Background: the scrubbing rollers of a pool cleaner turn on fixed stainless axles, 10 mm across. Each half roller needs a plain bearing at both ends, the same at each, which makes 96,000 a year.

- Housing: a hole of 14 mm nominal, 9 mm deep, in a plastic part; it may taper down to 13.9 mm. Behind it the bore opens wider.
- Outer end: a fixed face stands 1.6 mm outside the housing's face.
- Inner end: two housings face each other 3 mm apart, with a bearing in each.
- The bearing also takes the roller's end thrust.
- It goes in by hand, without glue or tools, and must come out for repair.
- Load: 900 N once, when the machine is dropped; up to about 100 N in steady use, at 54 rpm.
- Lubricant: pool water, with sand in it.

Water is the only lubricant, so the bush is acetal. Its bore of 10.3 mm leaves 0.3 mm on the axle, enough for fine sand to wash through. In a drop, 900 N over 10 x 9 mm is 10 MPa, which the plastic stands for a moment.

It has to snap in and hold itself. A barb of 14.8 mm passes through the hole and opens behind it. To get through 13.9 mm, its girth must shrink by about 2.8 mm; a slit of 3 mm along one side allows just that. The axle then keeps the bush from closing again, so it can't fall out in use.

A lip, 1.2 mm thick, takes the end thrust. It leaves 0.4 mm to the fixed face at the outer end, and 0.6 mm between the two lips in the middle.

CAD program (CadQuery, mm):

```python
"""Bush."""

import cadquery as cq

AXLE_D = 10
BUSH_D = 14
BUSH_L = 9
BUSH_LIP = 1.2


def section(points):
    """Half a section (radius, height), to revolve about z."""
    return cq.Workplane("XZ").polyline(points).close()


# A slit clip bearing, with z = 0 under its lip
r, bore, barb = BUSH_D / 2 - 0.05, AXLE_D / 2 + 0.15, -BUSH_L - 0.2
part = section(
    [
        (bore + 0.5, BUSH_LIP),
        (r + 2, BUSH_LIP),
        (r + 2, 0),
        (r, 0),
        (r, barb),
        (r + 0.45, barb),
        (r + 0.45, barb - 0.3),
        (r - 0.4, barb - 1.8),
        (bore, barb - 1.8),
        (bore, BUSH_LIP - 0.5),
    ]
).revolve(360, (0, 0, 0), (0, 1, 0))
part = part.cut(cq.Workplane("XY").box(r, 3, 3 * BUSH_L).translate((r, 0, 0)))

result = part
```
